Three rollers squeeze a pump tube against this block, which lifts 32 mm for tube changes. Millimetres, block shut: x across and y up from the rotor's axis, z forward from the head's back.

- **Rollers:** 24 across, on a 30 radius, 120° apart. Gap 5.3; one must always seal.
- **Guide:** upright dovetail groove in chromed aluminium, 72.2 wide at z 15, 66.4 at z 20, flanks from y 52 to 118.
- **Camshaft:** 15.94 across, y 67, ends at z 54.
- **Lever:** 10 across, z 40.5. It swings over the top, from 7° above horizontal right to 7° below left; the block stops it.
- **Two tube clamps:** x ±70, z 20.3–42.5, 13 wide above y 20.5, 8 below. Springs push up at y 44, 45 N each.
- **Front support:** back face z 52; arched top, 42 radius, up to y 48.6.
- **Load:** tube 400 N upward at z 36; the cam holds at z 7.5.
- **Limits:** pump 20 kg, all tooling 10,000 euro, 200 a year. Wiped with ethanol.

At 200 a year, a die would take too much of the tooling money, so the block is milled. Aluminium 6061-T6 weighs a third of what steel would. Chrome plating and grease let it slide in the aluminium guide.

- **Track:** its radius is 30 + 12 + 5.3 = 47.3 mm. It spans 124°, so the next roller seals before the last lets go. Rounded run-outs squeeze the tube gradually.
- **Dovetail:** tube and springs push up with 490 N, 28.5 mm in front of the cam. That tips the block with 14 N·m. A dovetail with flanks 66 mm long takes it with about 210 N at each end, and has 0.1 mm of play at each flank.
- **Lever slot:** one straight floor, tilted 7° and 5 mm below the camshaft's axis, stops the lever at both ends of its half turn.
- **Clamp pockets:** they open to the rear, so clamps and springs go in before the guide closes them. A ledge in each keeps the clamp from falling out.
- **Front:** the part behind the support ends at z 51, 1 mm clear of it.

The part in FreeCAD (millimetres):

```python
"""Pressure block."""

import math

import FreeCAD as App
import Part
from FreeCAD import Vector

HEAD_HALF, HEAD_BOTTOM, HEAD_CORNER = 82, -75, 46
BASE_T = 20
TUBE_Z = 36
SUPPORT_Z = 52
BLOCK_Z = 58
BLOCK_BOTTOM = 4
ARCH_GAP = 2
BLOCK_BEVEL = (16, 6)
ARCH_Z = SUPPORT_Z - 1
DOVETAIL_HALF = 36
DOVETAIL_H = 5
DOVETAIL_Y = 52
SLIDE_PLAY = 0.1
ROLLER_D = 24
ROLLER_ORBIT = 30
SQUEEZE_GAP = 5.3
TRACK_R = ROLLER_ORBIT + ROLLER_D / 2 + SQUEEZE_GAP  # about 21 mL a turn with tube 82: 12 L/min at 600 rpm
CAM_Y = 67
CAMSHAFT_D = 16
LEVER_RISE = 7
SLOT_Z = (35, 50)
SLOT_R = 4
LEVER_D = 10
CAMSHAFT_END = 54
CROWN = 122
CLAMP_X = 70
CLAMP_T = 8
CLAMP_W = 13
CLAMP_LUG = 2.5
CLAMP_ROOM = (14, 44)


def rounded(*corners, grow=0):
    """A polygon through (x, y) or (x, y, corner radius); grow moves the sides of a convex one out."""
    points = [Vector(c[0], c[1], 0) for c in corners]
    bends = []
    for i, corner in enumerate(corners):
        point = points[i]
        back_dir = (points[i - 1] - point).normalize()
        next_dir = (points[(i + 1) % len(points)] - point).normalize()
        angle = back_dir.getAngle(next_dir)
        inward = back_dir + next_dir
        point = point - inward * (grow / math.sin(angle))
        radius = corner[2] + grow if len(corner) == 3 else 0
        reach = radius / math.tan(angle / 2)
        inward.normalize()
        middle = point + inward * (radius / math.sin(angle / 2) - radius)
        bends.append((point + back_dir * reach, middle, point + next_dir * reach, radius))
    edges = []
    for i, (start, middle, end, radius) in enumerate(bends):
        last = bends[i - 1][2]
        if last.distanceToPoint(start) > 1e-6:
            edges.append(Part.LineSegment(last, start).toShape())
        if radius:
            edges.append(Part.Arc(start, middle, end).toShape())
    return Part.Wire(edges)


def symmetric(*half, grow=0):
    """The same, from its right half."""
    return rounded(*half, *[(-c[0], *c[1:]) for c in reversed(half) if c[0]], grow=grow)


def prism(outline, start, end):
    """The outline's solid between two heights."""
    return Part.Face(outline.translated(Vector(0, 0, start))).extrude(Vector(0, 0, end - start))


def head_outline():
    return symmetric((HEAD_HALF, HEAD_BOTTOM, HEAD_CORNER), (HEAD_HALF, 92, 40), (53, 105, 14), (46, 115, 4), (0, CROWN + 5, 150))


def brow_outline(grow=0):
    """The block's front wall."""
    return symmetric((HEAD_HALF, HEAD_BOTTOM, HEAD_CORNER), (HEAD_HALF, 88, 38), (0, 117, 120), grow=grow)


def support_outline(grow=0):
    return symmetric((HEAD_HALF, HEAD_BOTTOM, HEAD_CORNER), (HEAD_HALF, -1), (0, 58.5, 42), grow=grow)


def track_room():
    """The room under the block: the arched track and its run-outs."""
    run_outs = prism(symmetric((100, -100), (100, BLOCK_BOTTOM), (65, BLOCK_BOTTOM, 12), (30, 29.5)), 0, BLOCK_Z)
    room = run_outs.fuse(Part.makeCylinder(TRACK_R, BLOCK_Z)).removeSplitter()
    corners = [e for e in room.Edges if e.BoundBox.ZLength > 1 and abs(e.CenterOfMass.x) < TRACK_R]
    return room.makeFillet(10, corners)


def clamp_pocket():
    """It guides blade and lug; the corners are relieved for the cutter."""
    neck, (ledge, ceiling) = CLAMP_T / 2 + 0.2, CLAMP_ROOM
    wall = neck + CLAMP_LUG
    outline = symmetric(
        (neck, -5),
        (neck, ledge),
        (wall + 3.5, ledge, 3.5),
        (wall + 3.5, ledge + 7, 3.5),
        (wall, ledge + 7),
        (wall, ceiling - 7),
        (wall + 3.5, ceiling - 7, 3.5),
        (wall + 3.5, ceiling, 3.5),
    )
    return prism(outline.translated(Vector(CLAMP_X, 0, 0)), 0, TUBE_Z + CLAMP_W / 2 + 0.2)


back, root = BASE_T + SLIDE_PLAY, BASE_T - DOVETAIL_H + 2 * SLIDE_PLAY
flank = [(DOVETAIL_HALF - (z - BASE_T + DOVETAIL_H) * math.tan(math.radians(30)), z) for z in (root, back)]

bevel_z = BLOCK_Z - BLOCK_BEVEL[1]
brow = prism(brow_outline(), SLOT_Z[1], bevel_z)
bevel = Part.makeLoft(
    [
        brow_outline().translated(Vector(0, 0, bevel_z)),
        brow_outline(-BLOCK_BEVEL[0]).translated(Vector(0, 0, BLOCK_Z)),
    ],
    True,
    True,
)
head = prism(head_outline(), root, SLOT_Z[1])
shoe = head.multiFuse([brow, bevel]).removeSplitter()

# all but the dovetail
corners = [Vector(-x, DOVETAIL_Y, z) for x, z in flank] + [Vector(x, DOVETAIL_Y, z) for x, z in reversed(flank)]
dovetail = Part.Face(Part.makePolygon(corners + corners[:1])).extrude(Vector(0, CROWN, 0))
shoe = shoe.cut(Part.makeBox(200, 300, back, Vector(-100, -150, 0)).cut(dovetail))

shoe = shoe.cut(track_room())

# the arch over the front support
shoe = shoe.cut(prism(support_outline(ARCH_GAP), ARCH_Z, ARCH_Z + BLOCK_Z))

# the lever's slot; its floor is the stop at both ends
slot = Part.makeBox(200, 100, SLOT_Z[1] - SLOT_Z[0], Vector(-100, -LEVER_D / 2, SLOT_Z[0]))
slot = slot.makeFillet(SLOT_R, [e for e in slot.Edges if e.BoundBox.XLength > 199])
slot.rotate(Vector(0, 0, 0), Vector(0, 0, 1), LEVER_RISE)
slot.translate(Vector(0, CAM_Y, 0))
shoe = shoe.cut(slot)

pocket = clamp_pocket()
shoe = shoe.cut(pocket).cut(pocket.mirror(Vector(0, 0, 0), Vector(1, 0, 0)))

shoe = shoe.cut(Part.makeCylinder(CAMSHAFT_D / 2, CAMSHAFT_END + 1, Vector(0, CAM_Y, 0)))
shoe = shoe.cut(Part.makeCone(CAMSHAFT_D / 2 + 0.8, CAMSHAFT_D / 2, 0.8, Vector(0, CAM_Y, root)))

result = shoe.removeSplitter()
Part.show(result)
```
